This plate closes the top of a camera drone's hub, 26 mm above a matching lower plate, and 40 are needed a year for dry outdoor use. From the hub's axis, nose toward -y, it takes M3 screws at radii 100 and 143, 14.5 mm either side of four arm lines at 45 degrees to the nose, and at (±43, 0) and (±43, 72); each arm pushes inward on its radius-100 pair with up to 1,260 N. A 53 mm square flight board lies centrally just below, with plugs that must be drawn from above, and at the nose a 40 mm motor on soft mounts crosses the plate's height, its bracket's screws reaching back to y = -67.5.

The outline is an X, because the loads run along four arm lines. Its lobes are 40 mm wide and reach radius 151, past the outer screws, with hollow flanks between them that save weight and leave a hand's way to the arm plugs.

I cut it by laser from 1.9 mm 7075 sheet: every feature is a through profile, so no tooling is needed. A 74 x 76 mm window leaves over 10 mm round the flight board for fingers and plugs. The nose notch is 48 mm wide and stops at y = -63, 4.5 mm behind the bracket's screws.

Across the middle, 25 mm of metal remains in front of the window and 25 mm behind it. Each arm's 1,260 N has 890 N across the craft, so the mean stress is 890 / (25 x 1.9) = 19 MPa. That leaves room for the slots in the lobes, sides and rear.

CAD program (CadQuery, mm):

```python
"""Top plate."""

import math
import cadquery as cq

ARM_ANGLES = (-45, 45, 135, 225)  # front right, rear right, rear left, front left
HUB_SHEET = 1.9
CLEAR_M3 = 3.2
FLANK_CENTRE, FLANK_R, LOBE_END, LOBE_W, LOBE_CORNER = 200, 121, 151, 40, 4
ROOT_R, CLAMP_R, CLAMP_BOLTS = 100, 143, 29  # an arm slides through its split clamp into a root block, and two thumb nuts close the clamp
CLAMP_STATIONS = (ROOT_R, CLAMP_R)
NOTCH_W, NOTCH_Y, NOTCH_CORNER = 48, -63, 9  # room for the roll motor
BAY_W, BAY_L = 74, 76  # window over the flight board, with room to draw its plugs all round
POSTS = [(x, y) for y in (0, 72) for x in (-43, 43)]


def polar(r, degrees):
    return r * math.cos(math.radians(degrees)), r * math.sin(math.radians(degrees))


def turned(x, y, degrees):
    c, s = polar(1, degrees)
    return x * c - y * s, x * s + y * c


def band(*circles):
    """The outline of a band that is led anticlockwise round circles (x, y, r). A negative r makes a hollow."""
    pairs = list(zip(circles, circles[1:] + circles[:1]))
    normals = [math.atan2(b[1] - a[1], b[0] - a[0]) - math.acos((a[2] - b[2]) / math.dist(a[:2], b[:2])) for a, b in pairs]
    on = lambda c, angle: (c[0] + c[2] * math.cos(angle), c[1] + c[2] * math.sin(angle))
    outline = cq.Workplane("XY").moveTo(*on(circles[0], normals[-1]))
    for k, (a, b) in enumerate(pairs):
        come, go = normals[k - 1], normals[k]
        sweep = (go - come) % math.tau if a[2] > 0 else -((come - go) % math.tau)
        outline = outline.threePointArc(on(a, come + sweep / 2), on(a, go)).lineTo(*on(b, go))
    return outline.close()


CLAMP_HOLES = [turned(r, side * CLAMP_BOLTS / 2, a) for a in ARM_ANGLES for r in CLAMP_STATIONS for side in (-1, 1)]


def hub_sheet():
    """An X with hollow flanks, notched at the nose, with the holes that both plates share."""
    x, y = LOBE_END - LOBE_CORNER, LOBE_W / 2 - LOBE_CORNER
    circles = [c for a in ARM_ANGLES for c in ((*turned(x, -y, a), LOBE_CORNER), (*turned(x, y, a), LOBE_CORNER), (*polar(FLANK_CENTRE, a + 45), -FLANK_R))]
    notch = (
        cq.Workplane("XY")
        .center(0, NOTCH_Y - NOTCH_W / 2)
        .rect(NOTCH_W, NOTCH_W)
        .extrude(HUB_SHEET)
    )
    inner_corners = cq.selectors.BoxSelector(
        (-NOTCH_W, NOTCH_Y - 1, 0), (NOTCH_W, NOTCH_Y + 1, HUB_SHEET)
    )
    mouth_corners = cq.selectors.BoxSelector(
        (-NOTCH_W, NOTCH_Y - NOTCH_W, 0), (NOTCH_W, NOTCH_Y - NOTCH_CORNER - 1, HUB_SHEET)
    )
    return (
        band(*circles)
        .extrude(HUB_SHEET)
        .cut(notch)
        .edges("|Z").edges(inner_corners).fillet(NOTCH_CORNER)
        .edges("|Z").edges(mouth_corners).fillet(3)
        .faces(">Z").workplane(origin=(0, 0, 0))
        .pushPoints(CLAMP_HOLES + POSTS)
        .hole(CLEAR_M3)
    )


bay = cq.Workplane("XY").rect(BAY_W, BAY_L).extrude(HUB_SHEET).edges("|Z").fillet(6)

plate = (
    hub_sheet()
    .cut(bay)
    .faces(">Z").workplane(origin=(0, 0, 0))
    .polarArray(sum(CLAMP_STATIONS) / 2, 45, 360, 4)
    .slot2D(24, 12)
    .cutThruAll()
    .faces(">Z").workplane(origin=(0, 0, 0))
    .rarray(122, 60, 2, 2)
    .slot2D(20, 6, 90)
    .cutThruAll()
    .faces(">Z").workplane(origin=(0, 0, 0))
    .pushPoints([(0, 54)])
    .slot2D(44, 16)
    .cutThruAll()
)

result = plate
```
